Design the piece that insulates the rear end of a wound stator and carries what is mounted there. Datum: the core's rear face and axis.

- Core: twelve teeth 6.5 mm wide, at 15° and every 30°; slots to radius 40–41.3, mouths 2.6 mm. Length 23.5 to 24.5 mm. Slots lined with 0.18 mm film, 23.5 mm long. Four pegs, 2.02 mm wide and 0.25 high, at radius 42.5, 15° and every 90°.
- Coils: 0.67 mm wire, radius 25.7 to 38.8, piled 1.5 mm high inside and 5 mm outside.
- Three 1.2 mm terminal pins at radius 42: 180°, 210°, 240°.
- Boards: seats at 7.5 mm, 2.2 mm tapping screws at radius 41.5. Sensor holder, 1.2 mm thick, at -75°, -15°, 45°, to be located; terminal board at 135°, 225°.
- Housing bore 90 mm; rotor 44 mm.

240 V, class F winding, 6 mm creepage to the iron where the film ends. 10,000 yearly.

Wire, terminals and sensors all need a fixed place relative to the teeth, so one moulding holds them. PBT-GF30 V0 is stiff, flame-retardant and flows into thin walls.

A 1.5 mm end plate covers the iron. Cuffs reach 7 mm into the lined slots. On the longest core the film may fall 1 mm short at one end, which still leaves a 6 mm lap. The edges under the wire have R1.2, gentle for 0.67 mm enamel.

Cheeks keep the coils in place. They stand 4.5 mm high inside and 7 mm outside, above coil ends that reach 3 and 6.5 mm.

Five posts rise to 7.5 mm with pilot holes for the screws. Three carry 3.6 mm spigots that fix the sensor holder's angle. Terminal sockets are 2.4 mm deep and stop 1.1 mm above the core. Shallow pockets clear the pegs. The 89 mm rim passes through the housing's bore.

The model, in CadQuery:

```python
"""Rear insulator."""

import math
import cadquery as cq

SLOTS = 12
SLOT_PITCH = 360 / SLOTS
STATOR_BORE = 45
SHEET, SHEETS = 0.5, 48
STACK = SHEET * SHEETS
STACK_Z = 30
STACK_END = STACK_Z + STACK
INTERLOCK_H = 0.25
INTERLOCK_ROOM = 2.4
INTERLOCK_R, INTERLOCK_ANGLES = 42.5, (15, 105, 195, 285)
TOOTH_W = 6.5
TOOTH_NECK, TOOTH_ROOT = 24.3, 40  # along the tooth, from the axis
SLOT_MOUTH = 2.6
FILM_T = 0.18
FILM_R = 0.9
FILM_GAP = 0.04
CUFF_T, CUFF_L, CUFF_PLAY, CUFF_DRAFT = 0.9, 7, 0.02, 0.5  # the insulators' cuffs reach into the liners, by 6 on the longest stack
WINDING_R = 1.2  # the edges that the wire is bent over
END_PLATE_T, END_PLATE_D = 1.5, 89
INNER_CHEEK = (24.1, 25.2, 9.6, 4.5)  # from, to, width, height
OUTER_CHEEK = (39.5, 40.7, 14, 7)
COIL_FROM, COIL_TO = 25.7, 38.8
PIN_D = 1.2
PIN_R = 42
PIN_DEEP = 2.4
PIN_BLOCK_H = 3.5
PIN_FOOT = PIN_BLOCK_H - PIN_DEEP
PHASE_ANGLES, STAR_ANGLE = (180, 210, 240), 330  # each in the gap between two cheeks; the star point lies at the front
HOLDER_Z, HOLDER_T = 61.5, 1.2
BOARD_SCREW_R = 41.5
BOARD_SCREW_ANGLES = (-75, -15, 45)
POST_D, POST_SPIGOT, POST_PILOT = 5, 3.6, 1.8
TERMINAL_SCREW_ANGLES = (135, 225)


def tan(degrees):
    return math.tan(math.radians(degrees))


def polar(r, degrees):
    return r * math.cos(math.radians(degrees)), r * math.sin(math.radians(degrees))


def discs(places, d, z=0):
    return cq.Workplane("XY", origin=(0, 0, z)).pushPoints(places).circle(d / 2)


def beside_tooth(along, across):
    """A point given along and across a tooth, in the frame of the slot beside it."""
    c, s = polar(1, SLOT_PITCH / 2)
    return along * c + across * s, along * s - across * c


def slot_points(inner, along_from, along_to, across):
    """A slot about +x: the given points at its mouth, a flank of each tooth, and a ridged floor."""
    half = [*inner, beside_tooth(along_from, across), beside_tooth(along_to, across)]
    return [(x, -y) for x, y in half] + [(along_to / math.cos(math.radians(SLOT_PITCH / 2)), 0)] + half[::-1]


def stator_interlocks():
    return [polar(INTERLOCK_R, a) for a in INTERLOCK_ANGLES]


def liner_outline(inset=0):
    """The outside of a slot liner, or a line drawn in from it by inset."""
    points = slot_points([], TOOTH_NECK + 0.2, TOOTH_ROOT - FILM_GAP, TOOTH_W / 2 + FILM_GAP)
    return cq.Workplane("XY").polyline(points).close().offset2D(-FILM_R).offset2D(FILM_R - inset)


def cuff_block():
    """The cuff in one slot before it is hollowed, hanging from z = 0."""
    return liner_outline(FILM_T + CUFF_PLAY).extrude(-CUFF_L, taper=CUFF_DRAFT)


def winding_room():
    """The room for the wire in one slot, and the needle's way into it."""
    sections = []
    for z in (-CUFF_L - 1, OUTER_CHEEK[3] + 2):
        lean = z * tan(CUFF_DRAFT)
        wall = FILM_GAP + FILM_T + CUFF_PLAY + CUFF_T - lean
        neck, mouth = TOOTH_NECK + 0.2 + wall, SLOT_MOUTH / 2 + 0.05 + lean
        lip = beside_tooth(neck, TOOTH_W / 2 + wall)[0]
        points = slot_points([(STATOR_BORE / 2, mouth), (lip, mouth)], neck, TOOTH_ROOT - wall, TOOTH_W / 2 + wall)
        sections.append(cq.Wire.makePolygon([cq.Vector(x, y, z) for x, y in points], close=True))
    return cq.Workplane(obj=cq.Solid.makeLoft(sections, True))


def interlock_pockets():
    """Room under the rear end plate for the last sheet's pegs."""
    return discs(stator_interlocks(), INTERLOCK_ROOM).extrude(2 * INTERLOCK_H, taper=3)


def in_each_slot(body):
    shape = body.val()
    return cq.Workplane("XY").polarArray(0, 0, 360, SLOTS).eachpoint(lambda loc: shape.moved(loc))


def insulator(rear):
    """End plate, slot cuffs and coil cheeks. The front one carries the star point, the rear one the phase terminals and both boards."""
    part = cq.Workplane("XY").circle(END_PLATE_D / 2).extrude(END_PLATE_T)
    part = part.cut(
        cq.Workplane("XY")
        .polygon(SLOTS, 2 * (INNER_CHEEK[0] - 0.3) / math.cos(math.radians(SLOT_PITCH / 2)))
        .extrude(END_PLATE_T, taper=-2)
    )
    part = part.union(in_each_slot(cuff_block()))
    for start, end, width, height in (INNER_CHEEK, OUTER_CHEEK):
        part = part.union(
            cq.Workplane("XY", origin=(0, 0, END_PLATE_T))
            .polarArray((start + end) / 2, SLOT_PITCH / 2, 360, SLOTS)
            .rect(end - start, width)
            .extrude(height - END_PLATE_T, taper=1)
        )
    if rear:
        # posts for the terminal board, and posts with spigots for the sensor holder
        spigots = [polar(BOARD_SCREW_R, a) for a in BOARD_SCREW_ANGLES]
        posts = spigots + [polar(BOARD_SCREW_R, a) for a in TERMINAL_SCREW_ANGLES]
        seat = HOLDER_Z - STACK_END
        part = (
            part.union(discs(posts, POST_D, END_PLATE_T).extrude(seat - END_PLATE_T, taper=1))
            .union(discs(spigots, POST_SPIGOT, seat).extrude(HOLDER_T, taper=2))
            .cut(discs(posts, POST_PILOT, seat + HOLDER_T).extrude(-7, taper=0.5))
            .cut(interlock_pockets())
        )
    # sockets for the terminal pins; the front insulator is turned over, so its angles count the other way
    pins = [polar(PIN_R, a) for a in (PHASE_ANGLES if rear else [-STAR_ANGLE])]
    part = (
        part.union(discs(pins, PIN_D + 2.6, END_PLATE_T).extrude(PIN_BLOCK_H - END_PLATE_T, taper=1))
        .cut(discs(pins, PIN_D, PIN_FOOT).extrude(PIN_DEEP))
        .cut(in_each_slot(winding_room()))
    )
    # both edges of each tooth are rounded for the wire
    return (
        part.edges()
        .filter(
            lambda e: abs(e.Center().z - END_PLATE_T) < 0.01
            and COIL_FROM < math.hypot(e.Center().x, e.Center().y) < COIL_TO
            and e.Length() > TOOTH_W * 2
        )
        .fillet(WINDING_R)
    )


result = insulator(True)
```
